This piece closes the front of an electric cylinder that is hosed down. Stations are in mm behind its front face.

- Motor housing: 110.5 square with R3 corners, starts at 39.5, bored 101 to 62. The motor runs on 230 V, and the bare joint at 39.5 earths the head.
- Rotor bearing: outside 78, from 50 to 60, free to slide, with a wave spring from 47.5 to 50.
- Fixed guide sleeve: flange 53.5 across, 50.9 over two flats, from 18 to 25.5; then 49.9 diameter to 47.5. It must not turn under 14 N m.
- Seal carrier: ring 71.9 reaching to 7, sealed on its rim; thread M56 x 1.5 from 10 to 18. It clamps the sleeve's flange.
- Four M6 bolts on a 90 square, heads 4 high and 10 across flats, kept below the front face.

If the rod overruns, the carrier pulls forward with up to 7,800 N. We need 600 a year.

The head needs a square outside and a row of concentric seats, so I saw it from extruded 6061 bar, turn it from both ends and mill the pockets. At 600 a year that avoids a casting tool. White powder coat covers the outside, with the fits masked, and the rear face at 39.5 too, since the head is earthed through it.

A 100.9 spigot enters the housing to 60. Its groove, 1.55 deep, squeezes a 2 mm O-ring by 20%. The bearing bore is 78 and runs on to 47.5 for the spring.

The sleeve's flange sits in a pocket with flats 51 apart. The thread relief takes away their front part and leaves 4 mm of depth. There 14 N m puts about 1,270 N on half of each flat, some 39 MPa on average and about twice that at the corners, which 6061-T6 carries.

The bolt pockets are 7 deep, so the heads lie 3 below the face, and they open to the corners, so water runs out. In an overrun each bolt takes 1,950 N.

The model, in build123d:

```python
"""Front head."""

import math
from build123d import *

FRAME, CORNER_R, SEAM = 110.5, 3, 0.4
HEAD_L = 39.5
BOLT_SQUARE, POCKET, POCKET_DEEP, POCKET_R = 90, 17.5, 7, 4
TIE_HOLE = 6.6
SPIGOT_D = 101
GROOVE_W = 2.65
GROOVE_DEEP = 1.55
GROOVE_LAND = 2.3
SPIGOT_PLAY = 0.1
RING_D = 72
RELIEF = 3
RING_SUNK = 7
CARRIER_THREAD = 56
CARRIER_THREAD_X = 18
SLEEVE_SEAT = 50
FLANGE_D, FLANGE_FLATS, FLANGE_L = 53.5, 51, 7.5  # the seal carrier clamps the sleeve's flange in the head
SLEEVE_X = CARRIER_THREAD_X
FRONT = FRONT_BORE, FRONT_D, FRONT_W, *_ = 60, 78, 10, 4.5, 28  # 61812, clearance C3
ROTOR_X = 50
WAVE_H = 2.5
LOW = (Align.CENTER, Align.CENTER, Align.MIN)
CUT = Mode.SUBTRACT
CORNERS = [(x * BOLT_SQUARE / 2, y * BOLT_SQUARE / 2) for x, y in ((1, 1), (-1, 1), (-1, -1), (1, -1))]


def rounds(z, *steps, mode=Mode.ADD):
    """Cylinders on the z axis, one after the other from z; each step is (diameter, z of its end)."""
    for d, end in steps:
        with Locations((0, 0, min(z, end))):
            Cylinder(d / 2, abs(end - z), align=LOW, mode=mode)
        z = end


def bevel(size, *rims):
    """Chamfers the round edges (diameter, z) on the z axis."""
    circles = edges().filter_by(GeomType.CIRCLE)
    chamfer([e for e in circles for d, z in rims if abs(2 * e.radius - d) + (e.arc_center - Vector(0, 0, z)).length < 0.2], size)


def groove(d, z, deep=GROOVE_DEEP, wide=GROOVE_W):
    """Cuts a groove, from z on, round a diameter d."""
    with Locations((0, 0, z)):
        add(ring(d + 1, d - 2 * deep, wide), mode=CUT)


def holes(places, z, d, deep):
    """Holes along the axis from the face at z; a negative depth goes toward the front."""
    with Locations(*[(x, y, z + deep / 2) for x, y in places]):
        Cylinder(d / 2, abs(deep), mode=CUT)


def ring(outer, inner, length):
    with BuildPart() as part:
        rounds(0, (outer, length))
        rounds(0, (inner, length), mode=CUT)
    return part.part


def square_bar(length, *broken):
    """A length of the body's section, with the edges broken at the given ends."""
    with BuildPart() as bar:
        with BuildSketch():
            RectangleRounded(FRAME, FRAME, CORNER_R)
        extrude(amount=length)
        for z in broken:
            chamfer(bar.edges().filter_by_position(Axis.Z, z - 0.1, z + 0.1), SEAM)
    return bar.part


def spigot(z, end):
    """A spigot from the face at z, with its O-ring groove near the end."""
    rounds(z, (SPIGOT_D - SPIGOT_PLAY, end))
    bevel(0.5, (SPIGOT_D, end))
    groove(SPIGOT_D - SPIGOT_PLAY, groove_middle(z, end) - GROOVE_W / 2)


def groove_middle(z, end):
    return end - math.copysign(GROOVE_LAND + GROOVE_W / 2, end - z)


end, floor = ROTOR_X + FRONT_W, SLEEVE_X + FLANGE_L
with BuildPart() as head:
    add(square_bar(HEAD_L, 0, HEAD_L))
    spigot(HEAD_L, end)
    rounds(0, (RING_D, RING_SUNK + 0.5), (CARRIER_THREAD, CARRIER_THREAD_X + 0.5), (CARRIER_THREAD + 0.5, CARRIER_THREAD_X + 0.5 + RELIEF),
           (SLEEVE_SEAT, ROTOR_X - WAVE_H), (FRONT_D, end), mode=CUT)
    bevel(0.5, (RING_D, 0), (FRONT_D, end))
    bevel(1, (CARRIER_THREAD, RING_SUNK + 0.5))
    with BuildSketch(Plane.XY.offset(floor)):  # its flats key the guide sleeve
        Circle((FLANGE_D + 0.5) / 2)
        Rectangle(FLANGE_FLATS, FRAME, mode=Mode.INTERSECT)
    extrude(amount=-FLANGE_L, mode=CUT)
    with BuildSketch():  # pockets of the bolt heads
        with GridLocations(FRAME, FRAME, 2, 2):
            RectangleRounded(2 * POCKET, 2 * POCKET, POCKET_R)
    extrude(amount=POCKET_DEEP, mode=CUT)
    holes(CORNERS, 0, TIE_HOLE, HEAD_L)

result = head.part
```
